Three 50 mm² motor leads meet the customer's cables on M12 brass bolts, and this piece holds the bolts above an earthed metal floor. Voltage is 425 V three-phase at 153 A.

Take the middle bolt as origin, on the floor. The bolts stand at y = -55, 0 and 55, with their heads down. A head is 18 across flats and 7.5 high, and washers of 24 diameter lie on top. The floor has two M6 threads at x = -23, y = ±27.5, for cap screws with 12 mm washers. The free floor area is 100 x 190.

The nuts are tightened to 15.5 Nm from above, with no access to the heads. The air in the box may be damp. 300 a year.

The board must insulate, resist tracking in damp air, not feed a flame, and hold the bolts against a spanner. Glass-filled PBT of V0 grade does all four if its comparative tracking index (CTI) is high. The flame retardant brings many V0 grades down to about 200, so the order must ask for CTI 400 or more. At 300 a year I mill it from plate and save a mould.

It is 56 x 160 and 30 high. From below, each bolt has a slot 18.2 wide and 18 deep, whose sides hold the head's flats against turning. The head's underside then stays 10.5 mm above the earthed floor, and 12 mm of plastic remains above it to take the clamping.

The 55 mm spacing leaves 31 mm between neighbouring washers. The two fixing screws stand off to one side, midway between bolts, in recesses 13 wide and 9.6 deep. Their heads are below the surface, with over 17 mm of plastic from each recess to the nearest live washer.

The part in build123d (millimetres):

```python
"""Large terminal board. z = 0 is the floor and x = 0 the middle of the box; the middle bolt stands at x = -30."""

from dataclasses import dataclass
from build123d import *

CLEARANCE = {2: 2.2, 3: 3.4, 4: 4.5, 5: 5.5, 6: 6.6, 8: 9, 12: 13}
HEXAGON = {5: (8, 3.5, 4.7), 12: (18, 7.5, 10.8)}  # ISO 4017 and 4032: across flats, head, nut
WASHER = {4: (4.3, 9, 0.8), 5: (5.3, 10, 1), 6: (6.4, 12, 1.6), 8: (8.4, 16, 1.6), 12: (13, 24, 2.5)}  # ISO 7089
BIG_GAP = 2.8
WINDOW_Z = 33  # the leads' window, from the housing's far end


@dataclass(frozen=True)
class Terminals:
    """A terminal box's neck, floor and terminal board; x from the middle of the box."""
    z: float  # of the box's middle, from the housing's far end
    base: float  # of the box's underside, from the axis
    plate: tuple  # the neck's plate: from x, to x, width, underside, top
    foot: tuple
    window: tuple
    screw: int
    neck_screws: list
    neck_screw_z: float
    floor: float
    floor_screws: list
    stud: int  # thread size of the terminal bolts
    studs: list
    board: tuple  # middle x, length, width, height
    stud_recess: float
    board_screw: int
    board_screws: list
    earth: tuple  # its screw goes down into the housing
    strip: tuple
    lead_d: float
    lead_pitch: float
    lanes: tuple  # y of the sensors' cables in the window
    lug: tuple  # palm width, palm thickness, barrel diameter, length

    @property
    def window_x(self):
        return self.z - WINDOW_Z


def corners(xs, y):
    return [(x, side * y) for x in xs for side in (-1, 1)]


LARGE = Terminals(103.5, 232 + BIG_GAP, (-42, 116, 136, 206, 216), (52, 112), (26, 56), 8, corners((66, 92), 52), 205, 10, corners((-100, 100), 92),
                  12, [(-30, y) for y in (-55, 0, 55)], (-35, 56, 160, 30), 18, 6, corners((-53,), 27.5), (79, 40), (108, 10), 12, 16, (-8, 8, 23), (24, 4, 14, 52))


def outline(points, plane=Plane.XZ):
    """A polygon; a third number chamfers that corner, or rounds it if negative."""
    with BuildSketch(plane) as sketch:
        Polygon(*[point[:2] for point in points], align=None)
        for u, v, size in (point for point in points if len(point) == 3):
            corner = sketch.vertices().sort_by_distance((u, v, 0))[0]
            if size > 0:
                chamfer(corner, size)
            else:
                fillet(corner, -size)
    return sketch.sketch


def rounded(length, width, radius, z=0, at=(0, 0)):
    with BuildSketch(Plane.XY.offset(z)) as sketch:
        with Locations(at):
            RectangleRounded(length, width, radius)
    return sketch.sketch


def turned(points):
    with BuildPart() as part:
        revolve(outline(points), Axis.Z)
    return part.part


def ring(inner, outer, z0, z1):
    return turned([(inner, z0), (outer, z0), (outer, z1), (inner, z1)])


def plain(d, depth, above=0):
    """A flat-bottomed or through hole, pointing down from z = 0."""
    return ring(0, d / 2, -depth, above)


def cut(tool, places):
    with Locations(*places):
        add(tool, mode=Mode.SUBTRACT)


def on(points, z):
    return [Pos(x, y, z) for x, y in points]


def stud_recess(box):
    """A slot that holds a stud's hexagon head against turning, and keeps it clear of the floor."""
    flats = HEXAGON[box.stud][0] + 0.2
    with BuildSketch() as sketch:
        SlotOverall(1.5 * flats, flats)
    return sketch.sketch


def board_recess(box):
    """Diameter and depth of the recess for a fixing screw's head and washer."""
    _, outside, thickness = WASHER[box.board_screw]
    return outside + 1, box.board_screw + 2 + thickness


box = LARGE

x, length, width, height = box.board
with BuildPart() as part:
    extrude(rounded(length, width, 3, at=(x, 0)), height)
    for at in on(box.studs, 0):
        extrude(at * stud_recess(box), box.stud_recess, mode=Mode.SUBTRACT)
    cut(plain(box.stud + 0.2, height), on(box.studs, height))
    cut(plain(CLEARANCE[box.board_screw], height), on(box.board_screws, height))
    cut(plain(*board_recess(box)), on(box.board_screws, height))

result = part.part
```
